Two identical clamps, one at the front and one at the rear, hold the battery of an indoor AGV on its shelf; ten are needed a year. The battery weighs 5.8 kg and measures 200 mm across, 140 mm front to rear and 115 mm high. Each clamp bolts to a vertical face 2 mm outside the battery's end, with three M5 threads at 60 mm pitch, 32 mm below the battery's underside. Foam pads 12 mm wide and 3 mm thick, squeezed to 2 mm, go between clamp and battery on the end, sides and top. On the rear end a carrying handle 110 mm wide and the power sockets stand out, between 28 and 82 mm above the underside and up to 76 mm from the middle, and must stay reachable. The battery must not shift over 4 mm floor steps or in a stop at 0.9 m/s², and one person changes it by removing the rear clamp alone.

A hard stop pushes with only 5.8 × 0.9 = 5 N, so the clamp's work is to locate the battery against floor shocks in every direction. One piece of 3 mm 5052 sheet does that, laser-cut and bent without tooling.

The web lies flat on the bolting face. A lip turns over the battery's top, and two ears turn round its sides. All three stand 2 mm off the battery, which squeezes the 3 mm foam by a third. Lip and ears reach 18 mm over the battery, enough for the 12 mm pads. The ears are 70 mm high and end well below the lip, so the bends never meet in a corner.

A window of 160 x 76 mm lets the handle and sockets through. The front clamp doesn't need it, but having it there keeps both clamps the same. Three clearance holes for M5 sit in the strip below the battery, where a key reaches them from outside.

CAD program (CadQuery, mm):

```python
"""Battery clamp. One of two that shut the battery in between their foam pads."""

import cadquery as cq

CASTOR_H = 100
BRIDGE_T = 5
BRIDGE_TOP = CASTOR_H + BRIDGE_T
BATTERY, CLAMP_T, CLAMP_SCREW_X, CLAMP_SCREW_Z = (200, 140, 115), 3, (-60, 0, 60), 73
PAD_GAP = 2
CLEAR = {3: 3.4, 4: 4.5, 5: 5.5, 6: 6.6, 8: 9, 10: 11}

BEND_R = 4
REACH = 20

# inner faces of the ears and the lip
half, ear, lip = BATTERY[0] / 2 - 4, BATTERY[0] / 2 + PAD_GAP, BATTERY[2] + PAD_GAP
screw_z = CLAMP_SCREW_Z - BRIDGE_TOP
foot = screw_z - 12
corner = (True, False, False)

# web with the lip over the battery
lip_space = (
    cq.Workplane("XY", origin=(0, 0, foot))
    .box(2 * half, REACH, lip - foot, centered=corner)
    .edges("|X and <Y and >Z")
    .fillet(BEND_R)
)
upright = (
    cq.Workplane("XY", origin=(0, -CLAMP_T, foot))
    .box(2 * half, REACH + CLAMP_T, lip + CLAMP_T - foot, centered=corner)
    .edges("|X and <Y and >Z")
    .fillet(BEND_R + CLAMP_T)
    .cut(lip_space)
)

# band with the ears round the battery's sides
ear_space = (
    cq.Workplane("XY", origin=(0, 0, 20))
    .box(2 * ear, REACH, 70, centered=corner)
    .edges("|Z and <Y")
    .fillet(BEND_R)
)
band = (
    cq.Workplane("XY", origin=(0, -CLAMP_T, 20))
    .box(2 * (ear + CLAMP_T), REACH + CLAMP_T, 70, centered=corner)
    .edges("|Z and <Y")
    .fillet(BEND_R + CLAMP_T)
    .cut(ear_space)
)

window = (
    cq.Workplane("XZ", origin=(0, 0, 55))
    .rect(160, 76)
    .extrude(CLAMP_T)
    .edges("|Y")
    .fillet(8)
)
screws = (
    cq.Workplane("XZ")
    .pushPoints([(x, screw_z) for x in CLAMP_SCREW_X])
    .circle(CLEAR[5] / 2)
    .extrude(CLAMP_T)
)

result = upright.union(band).cut(window).cut(screws)
```
